Turn the drive of a small toy gearbox through a right angle, and slow it by 2.4 on the way.

Heights run along your gear's pin, from zero at the motor shaft's axis, which crosses the pin's. The pin is 2.0 mm steel. Bearing faces stand at -0.2 and 7.6.

The motor's pinion has 10 teeth, module 0.5, 20°, profile shift +0.3, tip radius 3.1 mm. It occupies 4 to 9 mm from your axis. Your gear then drives a 30-tooth wheel, module 0.5, shift -0.3, 10 mm away at heights 5 to 7.2, at a third of your speed. On that wheel's axis a pinion 6.2 mm across fills heights 0.6 to 5.

Expect 2,900 rpm and at most 3 mN·m, with grease. We build 200,000 gearboxes a year, with one of these in each.

A 2.4 reduction from 10 teeth means 24 face teeth; a 3:1 drive to 30 teeth means a 10-tooth pinion. Moulding both in one piece of acetal keeps them in line and needs no joint. Acetal also runs well on a steel pin.

The neighbouring pinion leaves 6.9 mm of radius, so the disc stops at 6.6. The face teeth lie between 5.7 and 6.5 mm radius. At these two radii their flanks follow the rack that rolls on the motor's pinion there. Between them they run straight, up to 0.05 mm short of the rack, so the teeth bear near their ends. Their roots are at height 3.3, 0.2 mm clear of the pinion's tips. At 3 mN·m they carry only 3/6.1 = 0.5 N.

The upper pinion runs from 4.4 to 7.4 and covers its wheel's width, but for the top 0.3 mm where the gate's pocket cuts a tooth. The bore is 2.1 mm, and 0.2 mm remains at each end. The gate lies in a pocket 0.5 mm deep in the upper end, so its stub can't rub on the bearing face.

The model, in build123d:

```python
"""Crown gear."""

import math
from build123d import *

def polar(at, distance, degrees):
    """The point that lies at a distance and an angle from another, seen along the gear's axis."""
    return at[0] + distance * math.cos(math.radians(degrees)), at[1] + distance * math.sin(math.radians(degrees))


PIN_DRAFT = 0.6
GATE_POCKET_W, GATE_POCKET_DEEP = 1.6, 0.5  # across a hub's end: the gate's vestige lies in it, under the face that rubs
LEAD = 0.3  # the chamfer that leads the pin into the bore
MODULE, PRESSURE_ANGLE, SHIFT, THINNING = 0.5, 20, 0.3, 0.05
MOTOR_TEETH = 10
CROWN_TEETH = 24
PINION_TEETH = 10
GEAR_HUB_D = 3.9
GEAR_HUB_END = 7.4
GEAR_BORE = 2.1
CROWN_HUB = (0, GEAR_HUB_END)
CROWN_RADII, CROWN_TIP, CROWN_ROOT, CROWN_BACK, CROWN_BACKLASH = (5.7, 6.5), 2.25, 3.3, 4.4, 0.14
UP = (Align.CENTER, Align.CENTER, Align.MIN)


def tapered(d, low, high, draft=PIN_DRAFT, mode=Mode.ADD):
    """Adds or cuts a round feature along z: d at low, narrowing toward high."""
    with Locations(Plane((0, 0, low), z_dir=(0, 0, high - low))):
        Cone(d / 2, d / 2 - abs(high - low) * math.tan(math.radians(draft)), abs(high - low), align=UP, mode=mode)


def eased(d, face, into):
    """Cuts the lead-in of a bore that runs along z from a face, upward (1) or downward (-1)."""
    tapered(d + 2 * LEAD, face, face + into * (LEAD + 0.2), 45, Mode.SUBTRACT)


def gate_pocket(d, face):
    """Cuts the gate's pocket across the +x side of an upper end face, d across."""
    with Locations((0, 0, face)):
        Box(d / 2, GATE_POCKET_W, GATE_POCKET_DEEP, align=(Align.MIN, Align.CENTER, Align.MAX), mode=Mode.SUBTRACT)


def half_tooth(teeth, shift, radius, module=MODULE):
    """Half the angle, in radians, that an involute tooth takes up at a radius."""
    pressure, pitch = math.radians(PRESSURE_ANGLE), module * teeth / 2
    involute = lambda r: math.tan(a := math.acos(min(pitch * math.cos(pressure) / r, 1))) - a
    return (math.pi / 2 + 2 * shift * math.tan(pressure) - THINNING / module) / teeth + involute(pitch) - involute(radius)


def toothed(teeth, shift, low, high, module=MODULE, longer=0, deeper=0):
    """A spur wheel between two depths, with a tooth on +x."""
    pitch = module * teeth / 2
    root, tip = pitch - module * (1.25 - shift) - deeper, pitch + module * (1 + shift) + longer - THINNING * (shift > 0)
    start = max(pitch * math.cos(math.radians(PRESSURE_ANGLE)), root)
    with BuildPart() as wheel:
        with BuildSketch(Plane.XY.offset(low)):
            with BuildLine():
                for k in range(teeth):
                    at = lambda r, side, tooth=k: polar((0, 0), r, 360 * tooth / teeth + side * math.degrees(half_tooth(teeth, shift, r, module)))
                    for side in (-1, 1):
                        ThreePointArc(at(start, side), at((start + tip) / 2, side), at(tip, side))
                        if start > root:
                            Line(at(root, side), at(start, side))
                    Line(at(tip, -1), at(tip, 1))
                    Line(at(root, 1), at(root, -1, k + 1))
            make_face()
        extrude(amount=high - low)
    return wheel.part


def crown_tooth():
    """A face tooth: at its inner and outer radius it is the rack that rolls on the motor's pinion there, with straight lines between."""
    with BuildPart() as tooth:
        for radius in CROWN_RADII:
            rolling = radius * MOTOR_TEETH / CROWN_TEETH
            lean = math.tan(math.acos(MODULE * MOTOR_TEETH / 2 * math.cos(math.radians(PRESSURE_ANGLE)) / rolling))
            half = lambda depth: rolling * (math.pi / MOTOR_TEETH - half_tooth(MOTOR_TEETH, SHIFT, rolling)) - CROWN_BACKLASH / 2 + (depth - rolling) * lean
            with BuildSketch(Plane.YZ.offset(radius)):
                Polygon(*((side * half(depth), depth) for side, depth in ((-1, CROWN_TIP), (1, CROWN_TIP), (1, CROWN_ROOT), (-1, CROWN_ROOT))), align=None)
        loft(ruled=True)
    return tooth.part


with BuildPart() as gear:
    with Locations((0, 0, CROWN_ROOT)):
        Cylinder(CROWN_RADII[1] + 0.1, CROWN_BACK - CROWN_ROOT, align=UP)
    tooth = crown_tooth()
    with PolarLocations(0, CROWN_TEETH):
        add(tooth)
    add(toothed(PINION_TEETH, SHIFT, CROWN_BACK, CROWN_HUB[1]))
    tapered(GEAR_HUB_D, CROWN_ROOT, CROWN_HUB[0])
    Hole(GEAR_BORE / 2)
    eased(GEAR_BORE, CROWN_HUB[0], 1)
    gate_pocket(2 * CROWN_RADII[1], CROWN_HUB[1])

result = gear.part
```
